- Supports the undriven side of a forked robot link, opposite the servo's horn. Datum: the servo's axis, distances from the rear face of its case, mm.
- Runs on the servo's fixed rear shaft: metal, 6 across, 4.75 long, with a 0.4 chamfer at its end.
- The link's cheek bears on it at 5.25. The cheek has a locating recess 19.2 across and 1 deep, and four clearance holes for M2 screws on a 14 circle. The screws reach 4 past the cheek's bearing face.
- Must not rub on the case.
- Load: up to 10 N across the axis. Swings as far as ±120°, slowly and often.
- No lubrication; dry classroom.
- Three joints in each arm use one: 600 a year.

A plain bearing is enough. With about 3.8 mm of the bore on the shaft, between the chamfers, 10 N gives 10 / (6 x 3.8) = 0.44 MPa at slow swings. Acetal runs dry on a metal shaft at that load, so the disc is its own bearing and needs no bush or grease. A ball bearing would need a housing in a gap of only 5.25 mm.

The disc is 19 mm across, to sit in the cheek's recess, and 5 mm thick, which leaves 0.25 mm to the case. The bore is reamed to 6.1 mm: free on the shaft, yet close enough to steady the link.

It is turned from bar, then drilled and tapped M2 right through on the 14 mm circle. The screws get about 4 mm of thread, twice their diameter, which suits a soft plastic. Bore and rim have 0.3 mm chamfers, so the disc starts easily on the shaft and in the recess.

The part in build123d (millimetres):

```python
"""Idler. Turns on a servo's rear shaft and carries the far cheek. z = 0 is its face on the cheek, 5.25 from the case; z runs toward the case."""

import math
from build123d import *

STUB_D = 6  # rear shaft
HORN_D = 19
HORN_CIRCLE = 14
HORN_HOLES = [(HORN_CIRCLE / 2 * math.cos(math.radians(a)), HORN_CIRCLE / 2 * math.sin(math.radians(a))) for a in (45, 135, 225, 315)]
IDLER_T, IDLER_BORE, IDLER_CHAMFER = 5, STUB_D + 0.1, 0.3
UP = (Align.CENTER, Align.CENTER, Align.MIN)

with BuildPart() as idler:
    Cylinder(HORN_D / 2, IDLER_T, align=UP)
    Hole(IDLER_BORE / 2)
    chamfer(idler.edges().filter_by(GeomType.CIRCLE), IDLER_CHAMFER)
    with Locations(*HORN_HOLES):
        Hole(1)  # M2

result = idler.part
```
